A TV lift's carriage runs out along two profile rails, one on each wall of its tray. Design the piece that ends its travel, one for each rail; 300 a year, the same piece left and right if you can.

Measure from the wall's inner face, the rail's centre line and the rail's end. The rail is 20 mm wide and stands 17.5 off the wall. Its ball block is 44 wide and reaches from 4.6 to 30 off the wall. The wall has one slot for M5, 17.5 above the centre line, with end centres 54 apart and its middle 46 back from the rail's end. The carriage's side passes 31 off the wall, and a lip overhangs 32.5 above the centre line.

Two rubber pads, 16 x 11 and 12 thick, meet the block, normally 11 mm before the rail's end. The stopping point must adjust by 10 mm outward, and the block must never leave the rail. Each side takes 130 N.

The stop has to get past the rail to reach the wall, so it is a fork: an angle in 2.5 mm S355, laser cut and folded, whose long leg is split by a 21 mm slot that straddles the 20 mm rail. The short leg, 24 x 48 mm, closes the rail's end, carries both pads and stays 7 mm clear of the carriage.

Two M5 clinch studs, 34 mm apart, slide in the 54 mm wall slot, which gives the 10 mm outward; inward, the short leg meets the rail after 1 mm. Set fully outward, the face stands 11 mm past the rail's end, but the pad is 12 thick, so the block still stops on the rail.

Only the upper prong is clamped. If it takes all 130 N at 13.75 mm from its middle, its section beside the stud's hole, 8.5 x 2.5, sees 1,790 / 8.85 = 202 MPa, and about 37 more because the load lies 17 mm to its side. Both prongs have stud holes, so the piece turned over serves the other wall.

The model, in CadQuery:

```python
"""End stop. Forks round the rail's end, and closes it. Its face is at y = 0, the wall at x = 0."""

import cadquery as cq

SIDES = (1, -1)
SLIDE_GUIDE = dict(wide=20, high=17.5, long=77.5, across=44, over=30, skirt=4.6, screw=5, holes=(36, 32), deep=6)
STOP_T, STOP_BEND, STOP_FACE, STOP_HIGH, STOP_LONG, STOP_TAB = 2.5, 2, 1546, 48, 76, 24
STOP_STUDS_Y, STOP_STUD_Z = (1482, 1516), 17.5

section = (
    cq.Workplane("XY")
    .moveTo(0, -STOP_LONG)
    .lineTo(0, -STOP_BEND)
    .tangentArcPoint((-STOP_T - STOP_BEND, STOP_T), relative=False)
    .lineTo(-STOP_TAB, STOP_T)
    .lineTo(-STOP_TAB, 0)
    .lineTo(-STOP_T - STOP_BEND, 0)
    .tangentArcPoint((-STOP_T, -STOP_BEND), relative=False)
    .lineTo(-STOP_T, -STOP_LONG)
    .close()
)
stop = section.extrude(STOP_HIGH / 2, both=True)

slot = cq.Workplane("XY", origin=(-STOP_T - STOP_BEND, -STOP_LONG, 0)).box(
    STOP_T + STOP_BEND, STOP_LONG + STOP_T, SLIDE_GUIDE["wide"] + 1, centered=(False, False, True)
)
studs = (
    cq.Workplane("YZ")
    .pushPoints([(y - STOP_FACE, s * STOP_STUD_Z) for y in STOP_STUDS_Y for s in SIDES])
    .circle(5 / 2)
    .extrude(-STOP_T)
)

result = stop.cut(slot).cut(studs)
```
